The scale of a dial gauge is a loose aluminium ring, 50.25 mm outside, 32 mm inside, 0.8 mm thick and 2.5 g. It must be held up against the crystal without rattling, and turn with the bezel. Take heights from the case's front rim, a flat ring from 47.15 to 50.0 mm across. With the crystal on, the scale's rear face is at 0.5 mm. With bezel and crystal off, the scale lies free and must not touch the long hand, whose underside is at 2.3 mm. The bezel's bore round this space is 50.5 mm. Turning the bezel already takes about 0.1 N m, and this piece should add next to nothing. It works from 0 to 40 °C; 8,000 a year.

Only 0.5 mm of height is free, too little for coils, so I use a flat ring bowed about one axis. It is stamped and bent from 0.3 mm spring-hard 301 stainless, which needs no plating.

The ring is 50 mm outside and 46 mm inside. It lies on the case's rim and clears the bezel's bore by 0.25 mm all round. As fitted it bows by 0.2 mm, which with its thickness fills the 0.5 mm gap.

Free, it is to stand about 1.0 mm high. The scale's face is then at 1.8 mm, still 0.5 mm below the hand. Treated as a straight strip 4 mm wide over 50 mm, it gives about 0.7 N/mm, so it presses with some 0.3 N: ten times the scale's weight, and a negligible drag on the bezel. That force is an estimate to be tested.

CAD program (OpenSCAD, mm):

```openscad
/*
Dial spring. A bowed ring on the case's rim: it holds the scale against the crystal, and when free keeps it below the long hand.

Drawn as fitted, 0.5 mm high, with z = 0 on the rim. It is to be bent to stand about 1.0 mm high when free.
*/

$fn = 192;

PLATE_Z = 7;
DIAL_Z = 10.3;
DIAL_T = 0.8;
// dial spring
BOW_D = 50;
BOW_BORE = 46;
BOW_T = 0.3;
PLATE_T = 2;
PLATE_FRONT = PLATE_Z + PLATE_T;
BOW_RISE = DIAL_Z - DIAL_T - PLATE_FRONT - BOW_T;
BOW_R = pow(BOW_D, 2) / (8 * BOW_RISE);
BOW_STEP = BOW_D / 50;

// Height of the bow's arc of radius r at x.
function bow_z(r, x) = BOW_RISE - BOW_R + sqrt(pow(r, 2) - pow(x, 2));

// The bow's section, wide enough to be clear of the ring.
module bow() {
    rotate([90, 0, 0])
        linear_extrude(2 * BOW_D, center = true)
            polygon(concat(
                [for (i = [-50:50]) let (x = i * BOW_STEP) [x, bow_z(BOW_R, x)]],
                [for (i = [-50:50]) let (x = -i * BOW_STEP) [x, bow_z(BOW_R + BOW_T, x) + BOW_T - BOW_T]]
            ));
}

module spring() {
    intersection() {
        translate([0, 0, -1])
            linear_extrude(2)
                difference() {
                    circle(d = BOW_D);
                    circle(d = BOW_BORE);
                }
        bow();
    }
}

spring();
```
